- Stops a robot's turning column if control fails, by taking up its energy once. It is then replaced.
- Energy to absorb: 1,270 J. The fully loaded arm at 100°/s has 1,070 J, and the slew motor, which may still push with its peak of 3,600 N m, adds 9.8 kN at the cup, or 200 J over 20 mm.
- Sits on the flat side of a lug under the turntable, on one M6 thread 366 mm from the slew axis and 32 mm below the turntable. The lug's face is 58 mm high.
- Meets a fixed steel block 58 mm high, covering radii 349 to 392 mm.
- Must not touch the block within the working range: at its end, 39 mm is free between lug and block at that radius, and their faces stand at 10° to each other.
- The fixing screw's head is 6 mm high and 10 mm across.
- Two per robot, 120 a year, plus spares.

A rubber buffer that took 1,270 J in under 39 mm would throw the arm back. A steel tube that folds keeps the energy.

The cup is turned from S235 bar, which is ductile enough to fold. It is 36 mm across with a 3 mm wall, so the ring has 311 mm² and yields at about 73 kN. At an average of 68 kN over 20 mm it takes 1,360 J, 90 J more than arm and motor bring. That average is an estimate, to be proved in a drop test.

A 2.5 mm wall would be 110 J short: its ring has 263 mm² and yields at about 62 kN, and at an average of 58 kN over 20 mm it takes 1,160 J. The welds of lug and block must be checked for the thicker wall's higher load.

Its length is 32 mm. With the faces at 10°, its nearest edge stays about 4 mm clear at the end of the working range. A 3 mm floor with a 6.6 mm hole takes the M6 screw from inside. The head ends 9 mm up, which leaves 23 mm above it, but the 29 mm of free wall packs solid on its own folds sooner, after about 20 mm.

The part in CadQuery (millimetres):

```python
"""Slew crush cup. The origin is on its axis, on the face that sits on the lug; z points to the open end."""

import cadquery as cq

CLEAR = {3: 3.4, 4: 4.5, 5: 5.5, 6: 6.6, 8: 9, 10: 11, 12: 13.5, 16: 17.5, 20: 22}
SLEW_CRUSH = (36, 3)
CRUSH_L = 32
CRUSH_FLOOR = 3

d, wall = SLEW_CRUSH

cup = (
    cq.Workplane("XY")
    .circle(d / 2)
    .extrude(CRUSH_L)
    .faces(">Z")
    .workplane()
    .cboreHole(CLEAR[6], d - 2 * wall, CRUSH_L - CRUSH_FLOOR)
)

result = cup
```
